Design the fixed outer gear of one planetary stage. Three of them, end to end, also form the housing of a mower's wheel gearbox.

- Planets: 18 teeth, module 0.7, 20°, on an 11.55 mm orbit round a 15-tooth sun.
- One stage takes 12.4 mm of length: planets 7 mm, carrier 5 mm, play 0.4 mm.
- The carrier is 31 mm in diameter and turns inside.
- Three M3 tie screws run through the stack on a 25 mm radius, at 90°, 210° and 330°.
- Motor end: a plate with a conical recess, 41.08 mm at its mouth, 1.2 mm deep, 10° a side.
- Wheel end: three arcs of 46.1 mm bore locate the last ring's outside.
- The stack must pass a 59.2 mm round opening.
- Reaction at peak: 6.2 N m on one ring, 8 N m on the stack.
- 120,000 a year.

The orbit asks for 18 + 2 × 16.5 = 51 teeth. I run them straight through, 12.2 mm from the tip of the ring's spigot to the floor of its recess, so a core rod can form them, and press the ring in steel powder.

To stack without dowels, each ring has a 41 mm conical spigot, 1 mm high, on one face and a matching recess on the other. The first spigot fits the motor plate, and each later one the ring before it. The cone lets the punches release, and 0.08 mm of play on the diameter keeps the gears on one axis. The recess is 0.2 mm deeper than the spigot, so the flat faces carry the clamping.

The body is 46 mm in diameter, with 4.3 mm of metal behind the tooth roots. Only three ears of 4 mm radius reach out to the tie screws. They end at 58 mm across and pass the opening. Each screw position takes 8 / 0.025 / 3 = 107 N at peak.

The part in FreeCAD (millimetres):

```python
"""Ring gear."""

import math
import FreeCAD as App
import Part
from FreeCAD import Vector

MODULE = 0.7
RING = 51
BACKLASH = 0.08
GEAR_W = 7
CARRIER_T = 5
END_PLAY = 0.2
STAGE = GEAR_W + CARRIER_T + 2 * END_PLAY
RING_D = 46
TIE_R = 25
TIE_EAR = 4
TIE_HOLE = 3.4
RING_SPIGOT, SPIGOT_PLAY = (41, 1, 10), 0.08  # diameter, height, taper; play on the diameter


def slope(degrees):
    return math.tan(math.radians(degrees))


def polar(r, degrees):
    return r * math.cos(math.radians(degrees)), r * math.sin(math.radians(degrees))


def arc(a, b, c):
    return Part.Arc(a, b, c).toShape()


def post(d, z0, z1, draft):
    """A boss or a cored hole: d across at z0, narrowing toward z1."""
    high = abs(z1 - z0)
    return Part.makeCone(d / 2, d / 2 - high * slope(draft), high, Vector(0, 0, z0), Vector(0, 0, math.copysign(1, z1 - z0)))


def gear(teeth, module, z=0.0, turn=0.0, thin=BACKLASH, tip=1.0, root=1.25):
    """An involute gear at 20 degrees, with a tooth at the angle turn; thin comes off each tooth."""
    pitch = module * teeth / 2
    base, top, low = pitch * math.cos(math.radians(20)), pitch + tip * module, pitch - root * module

    def involute(r):
        return math.sqrt(max((r / base) ** 2 - 1, 0)) - math.acos(min(base / r, 1))

    def half(r):
        return math.degrees((math.pi * module / 2 - thin) / (2 * pitch) + involute(pitch) - involute(r))

    def at(r, side, n):
        return Vector(*polar(r, turn + 360 * n / teeth + side * half(r)), z)

    start = max(base, low)
    flank = [start, (start + top) / 2, top]
    edges = []
    for k in range(teeth):
        if start > low:
            edges.append(Part.makeLine(at(low, -1, k), at(start, -1, k)))
        edges.append(arc(*[at(r, -1, k) for r in flank]))
        edges.append(Part.makeLine(at(top, -1, k), at(top, 1, k)))
        edges.append(arc(*[at(r, 1, k) for r in flank[::-1]]))
        if start > low:
            edges.append(Part.makeLine(at(start, 1, k), at(low, 1, k)))
        edges.append(Part.makeLine(at(low, 1, k), at(low, -1, k + 1)))
    return Part.Face(Part.Wire(edges))


def spaced(r, count, first=0):
    return [polar(r, first + 360 * k / count) for k in range(count)]


TIE_SCREWS = spaced(TIE_R, 3, 90)


def ring_outline():
    ring_r, blend = RING_D / 2, 1.5
    # angle from an ear to the centres of the fillets beside it
    to_ring, to_ear = ring_r + blend, TIE_EAR + blend
    swing = math.degrees(math.acos((to_ring ** 2 + TIE_R ** 2 - to_ear ** 2) / (2 * to_ring * TIE_R)))

    def corner(angle, side):
        """The fillet's point on the ring, its middle and its point on the ear."""
        ear = Vector(*polar(TIE_R, angle), 0)
        centre = Vector(*polar(to_ring, angle + side * swing), 0)
        on_ring = Vector(*polar(ring_r, angle + side * swing), 0)
        on_ear = ear + (centre - ear) * (TIE_EAR / to_ear)
        toward = (on_ring - centre) + (on_ear - centre)
        return on_ring, centre + toward * (blend / toward.Length), on_ear

    edges = []
    for angle in (90, 210, 330):
        before, after = corner(angle, -1), corner(angle, 1)
        edges.append(arc(*before))
        edges.append(arc(before[2], Vector(*polar(TIE_R + TIE_EAR, angle), 0), after[2]))
        edges.append(arc(*after[::-1]))
        edges.append(arc(after[0], Vector(*polar(ring_r, angle + 60), 0), corner(angle + 120, -1)[0]))
    return Part.Face(Part.Wire(edges))


def ring_teeth(z):
    return gear(RING, MODULE, z, 180 / RING, -BACKLASH, 1.25, 0.8)


def ring_spigot(face):
    d, high, taper = RING_SPIGOT
    return post(d, face, face - high, taper)


def ring_recess(face):
    d, high, taper = RING_SPIGOT
    return post(d + SPIGOT_PLAY, face, face - high - 0.2, taper)


def make_ring_gear():
    """Its spigot centres it in the recess of the ring gear before it, or of the motor adapter."""
    ring_gear = ring_outline().extrude(Vector(0, 0, STAGE))
    for x, y in TIE_SCREWS:
        ring_gear = ring_gear.cut(Part.makeCylinder(TIE_HOLE / 2, STAGE + 2, Vector(x, y, -1)))
    ring_gear = ring_gear.fuse(ring_spigot(0)).removeSplitter()
    ring_gear = ring_gear.cut(ring_recess(STAGE))
    return ring_gear.cut(ring_teeth(-STAGE).extrude(Vector(0, 0, 2 * STAGE)))


result = make_ring_gear()
Part.show(result)
```
